Three of these tie together the two rails of a small trolley's frame and hold up its 2.5 mm deck plate. The rails are 30 mm high, with facing sides 350 apart; both they and the crossmembers touch the deck's underside.

Taking x from the trolley's centre line, an electronics tray of some 6 kg hangs below on M5 screws. They are at x ±150 on the first and third crossmember, and at 0 and +150 on the second, where a battery is in the way. One pattern should serve all three. At worst the whole test load of 1,500 N stands over the middle of one. The frame is welded and then powder coated in an oven. 1,200 a year.

Square tube, 30 x 30 x 2, matches the rails' height and gives a flat face to the deck above and the tray below. It is sawn to 350, the gap between the rails, and needs only drilling.

With 1,500 N in the middle the moment is 1,500 x 0.35 / 4 = 131 N m. The worst section is there too, because of the hole in its lower wall. About 1.57 cm³ is left, so the stress is 84 MPa against 235.

Three 7.1 mm holes in the lower wall, at x -150, 0 and +150, cover both screw patterns with M5 rivet nuts. Each piece uses two. The third stays open as a vent, which a tube closed at both ends needs in the oven. The other two are plugged during coating, so that the nuts fit afterwards.

The part in CadQuery (millimetres):

```python
"""Crossmember."""

import cadquery as cq

TUBE, TUBE_WALL, TUBE_R = 30, 2, 3
POST_X = 190
SPAN = 2 * POST_X - TUBE
CROSS_HOLES = (-150, 0, 150)
RIVET_NUT_HOLE = 7.1  # plugged in coating


def square_tube(length):
    bore = TUBE - 2 * TUBE_WALL
    outside = cq.Workplane("XY").box(length, TUBE, TUBE).edges("|X").fillet(TUBE_R)
    inside = cq.Workplane("XY").box(length, bore, bore).edges("|X").fillet(TUBE_R - TUBE_WALL)
    return outside.cut(inside)


rivet_nut_holes = (
    cq.Workplane("XY", origin=(0, 0, -TUBE / 2))
    .pushPoints([(x, 0) for x in CROSS_HOLES])
    .circle(RIVET_NUT_HOLE / 2)
    .extrude(TUBE_WALL)
)

member = square_tube(SPAN).cut(rivet_nut_holes)

result = member
```
